Four points on deck carry our 193 kg boat on a crane. Design one of them.

The customer's shackle is a 1 t DIN 82101 with a 16 mm pin and a 21 mm jaw. If only two legs carry, with a factor of two for jerk and uneven share, one point sees 1.9 kN upwards and 0.8 kN sideways, across the boat.

The deck offers two M8 threads, 70 apart fore and aft. They lie 8.5 to 22 below the deck's surface and are closed at the bottom. Nobody can reach under the deck once it is bonded on, yet the screws must be checked every season. Allow for fresh water and sun. Eight a year.

I cut the eye from 20 mm 6061-T6 plate by laser, then counterbore and drill it. Twenty millimetres fills the 21 jaw with 1 to spare, so the shackle can't cock. The hole is 17 for the 16 pin, with 24.5 of metal above it.

The plate is 110 long and 66 high with a round top. Both screws go in from above, 35 either side of the hole, so they can be checked without opening the hull. Their heads sit in 14 mm counterbores on a seat 30 above the deck. An M8 × 50 then reaches 20 down: 11.5 of thread, and 2 short of the closed end.

The shackle can't lean across the boat, so the side pull acts at its bow, which I take as 90 up, and is held on half the foot's width: 0.8 kN × 90 / 10 = 7.2 kN. Shared by two screws and added to the lift, that is about 4.6 kN each. A stainless M8 of class 70 bears 16 kN. Powder coat protects it.

The part in build123d (millimetres):

```python
"""Lifting eye."""

from collections import namedtuple
from functools import cache
from build123d import *

ON = (Align.CENTER, Align.CENTER, Align.MIN)
UP = (0, 0, 1)
PORT = (0, 1, 0)
BOTH = (-1, 1)
CLEAR = {2: 2.4, 3: 3.4, 4: 4.5, 5: 5.5, 6: 6.6, 8: 9}  # clearance holes
PITCH = {2: 0.4, 3: 0.5, 4: 0.7, 5: 0.8, 6: 1, 8: 1.25, 10: 1.5, 12: 1.5, 25: 1.5}  # M12 and M25 are the fine threads of cable glands
Bore = namedtuple("Bore", "at along d depth tap", defaults=(0,))  # a drilled hole; tap: length of its thread
EYE = (110, 66, 20)
EYE_HOLE = 17
EYE_BOLT_X = 35
EYE_SEAT = 30
EYE_COUNTERBORE = 14


def facing(at, way):
    """A place whose +z points the given way: for a screw, the side of its head."""
    return Location(Plane(origin=at, z_dir=way))


def drill(bores):
    """Cuts drilled holes into the part being built. A thread is drawn at its major diameter."""
    holes = []
    for bore in bores:
        core = (bore.d - PITCH[bore.d] if bore.tap else bore.d) / 2
        mouth = [(bore.d / 2, 0), (bore.d / 2, bore.tap), (core, bore.tap)] if bore.tap else [(core, 0)]
        half = Face(Wire.make_polygon([(r, 0, z) for r, z in ((0, 0), *mouth, (core, bore.depth), (0, bore.depth + 0.6 * core))]))
        holes.append(facing(bore.at, bore.along) * Solid.revolve(half, 360, Axis.Z))
    if holes:
        add(holes, mode=Mode.SUBTRACT)


EYE_BORES = [Bore((side * EYE_BOLT_X, 0, EYE[2] / 2), PORT, CLEAR[8], EYE_SEAT + 1) for side in BOTH]


@cache
def make_lifting_eye():
    """Its two screws go in from above, so that they can be checked and changed.

    Drawn on its side: x runs fore and aft, y (here PORT) up from the deck, and z (here UP) through the plate.
    """
    width, height, thickness = EYE
    with BuildPart() as eye:
        with BuildSketch():
            with BuildLine():
                Polyline((-width / 2, height - width / 2), (-width / 2, 0), (width / 2, 0), (width / 2, height - width / 2))
                ThreePointArc((width / 2, height - width / 2), (0, height), (-width / 2, height - width / 2))
            make_face()
            with Locations((0, height / 2)):
                Circle(EYE_HOLE / 2, mode=Mode.SUBTRACT)
        extrude(amount=thickness, dir=UP)
        with Locations(*[facing((side * EYE_BOLT_X, EYE_SEAT, thickness / 2), PORT) for side in BOTH]):
            Cylinder(EYE_COUNTERBORE / 2, height, align=ON, mode=Mode.SUBTRACT)
        drill(EYE_BORES)
    return eye.part


result = make_lifting_eye()
```
